- Keeps a pull on a drill's mains lead away from the wires inside the grip.
- Must hold 100 N along the cord, and keep it from twisting.
- Datum: the joint plane of the housing, which passes through the cord's middle. The cord is 6.4 mm in diameter, with a soft sheath.
- The housing half below has two bosses that end on the datum, 16 mm apart, one on each side of the cord. They take thread-forming screws of 3.5 × 13 mm.
- Between them a rib supports the cord, 2.3 mm below the datum.
- Room above the datum: 26 mm across the cord, 10 mm along it, 12 mm high over the cord and 6 mm at the sides, where the housing curves in.
- The drill has no earth, so the clamp must insulate.
- 200,000 a year.

I press the cord against the rib with a small bridge in glass-filled nylon, which insulates and is stiff enough to span the screws.

The roof of its channel lies 2.3 mm above the datum, so the cord is squeezed from 6.4 to 4.6 mm. With friction of 0.3 on both faces, 100 N needs 100 / 0.6 = 170 N of clamping. The feet stop on the bosses, so this force must come from the squeezed cord pushing back, however tight the screws are. I have no figure for that push, so the hold isn't shown yet. The pull is still to be tested on the real sheath; if the cord slips, the channel's roof must come lower.

The channel narrows toward its roof, from about 6.5 to 5.2 mm, so it centres the cord and pinches its sides against twisting.

The feet are 3 mm thick and bear on the bosses, so tight screws can't crush the cord any further. Over the cord a hump keeps 2.5 mm of material above the channel. The whole piece is 23.4 × 7.4 mm and 4.8 mm high, with 3.8 mm screw holes, and leaves a plain two-part mould.

The part in CadQuery (millimetres):

```python
"""Cord clamp. It stands on z = 0 and bridges the cord, which runs along y."""

import cadquery as cq

WALL = 2.5
SHORT_SEAT = 3
SHORT_SCREW = (3.5, 13)
CORD_D = 6.4
CLAMP_PITCH = 16
CLAMP_GAP = 4.6
CLAMP_T = SHORT_SEAT


def rounded_rect(width, height, r):
    return cq.Sketch().rect(width, height).vertices().fillet(r)


def cord_channel():
    return (
        cq.Workplane("XZ")
        .polyline([
            (-CORD_D / 2 - 0.3, -1),
            (CORD_D / 2 + 0.3, -1),
            (CORD_D / 2 - 0.6, CLAMP_GAP / 2),
            (0.6 - CORD_D / 2, CLAMP_GAP / 2),
        ])
        .close()
        .extrude(25, both=True)
    )


base = (
    cq.Workplane("XY")
    .placeSketch(rounded_rect(CLAMP_PITCH + 2 * 3.7, 2 * 3.7, 3))
    .extrude(CLAMP_T, taper=1)
)
bridge = (
    cq.Workplane("XY", origin=(0, 0, 1))
    .placeSketch(rounded_rect(2 * 4.6, 2 * 3.4, 0.5))
    .extrude(CLAMP_GAP / 2 + WALL - 1, taper=2)
)
screw_holes = (
    cq.Workplane("XY")
    .rarray(CLAMP_PITCH, 1, 2, 1)
    .circle(SHORT_SCREW[0] / 2 + 0.15)
    .extrude(CLAMP_T)
)

clamp = base.union(bridge).cut(cord_channel()).cut(screw_holes)

result = clamp
```
